Two gripper fingers slide toward each other in this rail. Datum: its underside, on the gripper's centre; fingers move along y.

It lies in a 16 mm wide channel of an aluminium head, 31 in diameter, with M1.6 threads at (±5.9, ±10.5) and two flat-ended M3 set screws from the left at y ±7.5, height 2.5. Each finger is 5 wide, its base reaches down to 3.1, and it rolls without play on 1.5 mm balls at x ±2.75, height 4.6. Lever tips, 1.4 thick, come up from below at y ±7.5 and swing each finger 3 mm; they need 2.8 either way. A 5 mm rod and the levers' forked arms, which it moves, end just under the middle and may rise by a few tenths.

A finger takes 28 N along its travel, 20 mm above the balls, or 58 N upright. The end ball then sees some 24 N. Up to 180 cycles a minute; 1,500 rails a year.

With 24 N on a 1.5 mm ball the contact pressure is far beyond soft steel or aluminium. The rail is 420 stainless, milled from flat bar, hardened, and ground in the raceways.

Each raceway is gothic: two arcs of 0.81 radius that touch the ball at 45 degrees. One row per side then carries load up, down and sideways. The channel is 6.2 wide with its floor at 2.8, so the finger clears it by 0.6 at each side and 0.3 below, and only the balls touch.

Two slots, 7 × 2, let the lever tips through the floor. A 6 mm relief, 0.6 deep, gives the rod and the forks room to rise.

The rail is 15.9 wide and 29 long, with ends rounded to 15.2 so that they stay within the head. Four counterbored holes take the M1.6 screws. A small V-groove marks the left side. The set screws' flat ends, 2 across, bridge its 0.9 and push the rail against the channel's other wall.

The part in CadQuery (millimetres):

```python
"""Guide rail."""

import math
import cadquery as cq

EDGE = 0.3  # edge break and lead-in
PIVOT_Y = 7.5
LOCK_Z = 14.9
RAIL_Z, RAIL_W, RAIL_PLAY, RAIL_L, RAIL_H, RAIL_END_R = 12.4, 16, 0.1, 29, 5.9, 15.2
RAIL_CHANNEL_W, RAIL_FLOOR, RAIL_SLOT_W, RAIL_SLOT_L = 6.2, 2.8, 2, 7
RAIL_X = 5.9
RAIL_Y = 10.5
RAIL_HOLE = 1.8
RAIL_CB = 3.2
RAIL_CB_DEPTH = 1.8
RAIL_NICK = 0.5  # V-groove along the side of the set screws
RAIL_RELIEF = (6, 0.6)  # diameter and depth of the room for the rod and the forks to rise
BALL_D = 1.5
BALL_X = 2.75
BALL_Z = 4.6
RACE_R = 0.54 * BALL_D
RACE_OFFSET = (RACE_R - BALL_D / 2) * math.sin(math.radians(45))  # of each arc's centre from the ball's, across and in height
SIDES = (-1, 1)
RAIL_HOLES = [(i * RAIL_X, j * RAIL_Y) for i in SIDES for j in SIDES]


def race_centres(z, way):
    """(x, z) of the two arcs of the right-hand raceway; way is 1 in the rail and -1 in a finger."""
    return [(BALL_X - way * RACE_OFFSET, z + rise * RACE_OFFSET) for rise in SIDES]


def raceways(z, way):
    lower, upper = [
        cq.Workplane("XZ").moveTo(*centre).circle(RACE_R).extrude(RAIL_L, both=True)
        for centre in race_centres(z, way)
    ]
    return lower.intersect(upper).mirror("YZ", union=True)


channel = (
    cq.Workplane("XY", origin=(0, 0, RAIL_FLOOR))
    .box(RAIL_CHANNEL_W, 2 * RAIL_L, RAIL_H, centered=(True, True, False))
)
nick = (
    cq.Workplane("XZ", origin=(-RAIL_W / 2, 0, LOCK_Z - RAIL_Z))
    .polygon(4, 2 * RAIL_NICK)
    .extrude(RAIL_L, both=True)
)
slots = (
    cq.Workplane("XY")
    .pushPoints([(0, side * PIVOT_Y) for side in SIDES])
    .slot2D(RAIL_SLOT_L, RAIL_SLOT_W, 90)
    .extrude(RAIL_FLOOR)
)
relief_d, relief_depth = RAIL_RELIEF
relief = cq.Workplane("XY").circle(relief_d / 2).extrude(relief_depth)

rail = (
    cq.Workplane("XY")
    .rect(RAIL_W - RAIL_PLAY, RAIL_L)
    .extrude(RAIL_H)
    .intersect(cq.Workplane("XY").circle(RAIL_END_R).extrude(RAIL_H))
    .faces("<Z")
    .edges()
    .chamfer(EDGE)
    .cut(channel)
    .cut(nick)
    .cut(raceways(BALL_Z, 1))
    .cut(slots)
    .cut(relief)
    .copyWorkplane(cq.Workplane("XY", origin=(0, 0, RAIL_H)))
    .pushPoints(RAIL_HOLES)
    .cboreHole(RAIL_HOLE, RAIL_CB, RAIL_CB_DEPTH)
)

result = rail
```
